A 10 kg battery slides into a drone's open-backed box and is shut in by a swinging bar. We want a cushion on that bar, so the pack neither rattles nor knocks in flight.

With the bar shut, its flat inner face is 5.85 mm from the pack's back. The bar is 15 mm high. It hinges 120.5 mm to one side of the middle and is pinned the same distance to the other. The pack's back is flat for 85 mm either side of the middle, and its handle starts 26 mm above the bar. A gloved hand shuts the bar several times an hour. There is dust and some spray. One a machine, 100 a year.

The pad has to be thicker than its gap, yet soft enough to close by hand. Soft closed-cell EPDM foam does this, and soaks up no spray. At 8 mm it is squeezed to 5.85 mm, about a quarter, so it keeps pressing on the pack when sizes vary a little. The grade to order takes about 0.03 MPa at that squeeze. Over 2,100 mm² that is 63 N, and a hand at the pinned end, twice as far from the hinge as the pad's middle, needs about 32 N.

It is 15 mm high, like the bar, and so stays below the handle. Its 140 mm length lies within the pack's flat back, and it ends 50 mm from the hinge, clear of the corner that the bar turns in.

If the machine stood on its tail, the pack's 98 N would spread over 140 x 15 = 2,100 mm², or 0.047 MPa. That is more than the 0.03 MPa of the shut bar, so the foam would give a little further, but the bar would still hold the pack in.

A laser cuts it from sheet without a die, with 3 mm corners that are less apt to peel. It is glued to the bar, so it can't be lost when the battery is changed.

The model, in CadQuery:

```python
"""Battery pad."""

import cadquery as cq

BAR_W = 15
PAD_T = 8

result = (
    cq.Workplane("XY")
    .rect(140, BAR_W)
    .extrude(PAD_T)
    .edges("|Z")
    .fillet(3)
)
```
